The meat cylinder of a sausage stuffer tilts back for filling. Near its top, one of these on each side must catch it when it is pushed upright. That makes 6,000 a year.

- The cylinder is 115 mm outside, and the part is fixed to its wall.
- On each side a fixed pin, 16 mm across, points inward from a frame plate 70 mm from the cylinder's axis. It is 10 mm long and in line with that axis when the cylinder is upright.
- The cylinder swings forward about a pivot 128 mm below the pin. It should ride over the pin by itself and drop into place. The user lifts it about 2 mm to free it.
- Other supports carry its weight and the stuffing load.
- When the piston is drawn back the cylinder may rise 6 mm at most. Allow 100 N upward on each part.
- Meat juice and hand washing; no sharp edges.

A channel of 2 mm 304 sheet, laser cut, bent and tumbled, gives a plate for the pin and two legs to weld to the cylinder. The plate stands 0.75 mm inside the frame. If one leg took all 100 N at its longest reach, 15 mm, it would bend at 1,500 Nmm / 25 mm³ = 60 MPa.

The slot is a T on its side. Its mouth faces forward, 22 mm high, with 15 degree slopes that lift the cylinder about 1.4 mm as the pin enters. Behind it lies an upright slot, 16.6 mm wide, with a notch above and below the mouth. At rest the pin sits in the upper notch with 0.6 mm free above it, so the other supports keep the weight. When the piston pulls the cylinder up, the lower notch meets the pin after 4.6 mm and holds.

The part is the same above and below its middle. Turned over, it fits the other side. The mouth's corners are rounded to 2 mm.

CAD program (CadQuery, mm):

```python
"""Latch bracket."""

import math

import cadquery as cq

FRAME_W = 140
PIN_D = 16
BORE = 112
WALL = 1.5
CYLINDER_R = BORE / 2 + WALL
BRACKET_X, BRACKET_T, BRACKET_R, SLOT = FRAME_W / 2 - 0.75, 2, 2, PIN_D + 0.6
LATCH_YS, LATCH_H, MOUTH, MOUTH_SLOPE = (-16, 22), 42, 22, 15
NOTCH = 2.3


def bent(x, height, radius):
    """A block from the middle plane out to x, with its two outer corners rounded."""
    front, rear = LATCH_YS
    return (
        cq.Workplane("XY", origin=(0, front, 0))
        .box(x, rear - front, height, centered=(False, False, True))
        .edges("|Y and >X")
        .fillet(radius)
    )


def latch_slot():
    """A T slot. The mouth's slope lifts the cylinder until the upper notch drops over the pin; the lower notch holds it down on the return stroke."""
    front = LATCH_YS[0]
    throat = MOUTH / 2 + front * math.tan(math.radians(MOUTH_SLOPE))
    mouth = (
        cq.Workplane("YZ")
        .polyline([(front, -MOUTH / 2), (0, -throat), (0, throat), (front, MOUTH / 2)])
        .close()
        .extrude(FRAME_W)
    )
    notches = cq.Workplane("YZ").slot2D(2 * NOTCH + SLOT, SLOT, 90).extrude(FRAME_W)
    return mouth.union(notches)


# the inside radius of the bends is one thickness
bracket = (
    bent(BRACKET_X, LATCH_H, 2 * BRACKET_T)
    .cut(bent(BRACKET_X - BRACKET_T, LATCH_H - 2 * BRACKET_T, BRACKET_T))
    .cut(cq.Workplane("XY").circle(CYLINDER_R).extrude(LATCH_H, both=True))
    .cut(latch_slot())
)

# round the corners of the mouth, at the front and where it meets the notches
result = (
    bracket.edges("|X")
    .edges(
        cq.selectors.BoxSelector(
            (0, LATCH_YS[0] - 1, -MOUTH / 2 - 1), (FRAME_W, 0, MOUTH / 2 + 1)
        )
    )
    .fillet(BRACKET_R)
)
```
